A transformer's star point is made on a board with three groups of M10 studs, one group for each phase. Two of these links, one upward and one downward, join the middle group to the others.

From the stud where a link starts, on the middle phase:
- its other stud is 482 away, straight up;
- each group has three studs, 76 apart, and a link must fit from any stud to its like in the next group;
- the studs it passes carry washers 25 across;
- it also passes a round standoff 70 across, whose middle is 10 from the stud line, toward the cables;
- both links share the middle stud, the downward one lying on the upward one;
- a second washer, 4 thick, brings the lower group's cable lugs out to the downward link;
- a cover ends 60 to one side of the stud line, and cables come in from the other side.

The current is 124.9 A. Fitters move the links with spanners, supply off. 300 a year.

The link has to step round the studs between its ends, which a bent rod does without waste. Copper rod of 10 mm carries 124.9 / 78.5 = 1.6 A/mm². It is tinned for joints that are opened again.

The long run lies 53 to the side, so the rod's edge is at 58, inside the cover, and 35 mm clear of the washers it passes. The standoff reaches 25 to that side, which leaves 23 mm. All bends are R15.

Both ends are hammered to 4 x 19.6, which keeps the rod's area, and pierced 11 for the stud. They bolt down flat.

At the middle stud the first leg slopes, 21 along for 40 out. The two links lie with their flats on one another there, only 4 mm between centres, and two 10 mm rods going straight out would collide. Sloped up and down, they are about 34 mm apart where the rods become round. One shape, turned over, serves both directions.

The model, in CadQuery:

```python
"""Neutral link. A copper rod with both ends hammered flat and pierced."""

import cadquery as cq

CLEAR = {3: 3.4, 4: 4.5, 6: 6.6, 10: 11, 12: 14, 16: 17.5, 20: 22}  # clearance holes by thread
PHASE_PITCH = 482
LINK_D, LINK_R, LINK_OUT, LINK_FLAT, LINK_END = 10, 15, 53, 36, 11
LINK_KNEE, LINK_SLANT = (40, 21), 70
FLAT_T, FLAT_W, FLAT_RUN_OUT, FLAT_R = 0.4 * LINK_D, 1.96 * LINK_D, 1.2 * LINK_D, 1.5
X = cq.Vector(1, 0, 0)


def link_corners():
    """The link's centre line as (y, z), from the middle phase's stud to an outer phase's."""
    return [(0, 0), (-LINK_KNEE[0], LINK_KNEE[1]), (-LINK_OUT, LINK_SLANT), (-LINK_OUT, PHASE_PITCH), (0, PHASE_PITCH)]


corners = [cq.Vector(0, y, z) for y, z in link_corners()]
ends = [cq.Plane(a, X, b - a) for a, b in (corners[:2], corners[:-3:-1])]
flat_to = LINK_FLAT - LINK_END
round_from = flat_to + FLAT_RUN_OUT

start, stop = [end.toWorldCoords((0, 0, round_from)) for end in ends]
path = cq.Wire.makePolygon([start, *corners[1:-1], stop]).fillet(LINK_R)
p = cq.Workplane(ends[0]).workplane(offset=round_from).circle(LINK_D / 2).sweep(path)

flat = cq.Sketch().rect(FLAT_T, FLAT_W).vertices().fillet(FLAT_R)
neck = cq.Sketch().rect(LINK_D - 0.2, LINK_D - 0.2).vertices().fillet(LINK_D / 2 - 0.15)
for end in ends:
    flat_end = cq.Workplane(end).workplane(offset=flat_to)
    run_out = flat_end.placeSketch(flat, neck.moved(cq.Location((0, 0, FLAT_RUN_OUT)))).loft(combine=False)
    palm = flat_end.placeSketch(flat).extrude(-LINK_FLAT, combine=False)
    p = p.union(run_out).union(palm)

holes = (
    cq.Workplane("YZ")
    .pushPoints([(0, 0), (0, PHASE_PITCH)])
    .circle(CLEAR[10] / 2)
    .extrude(LINK_D, both=True)
)

result = p.cut(holes)
```
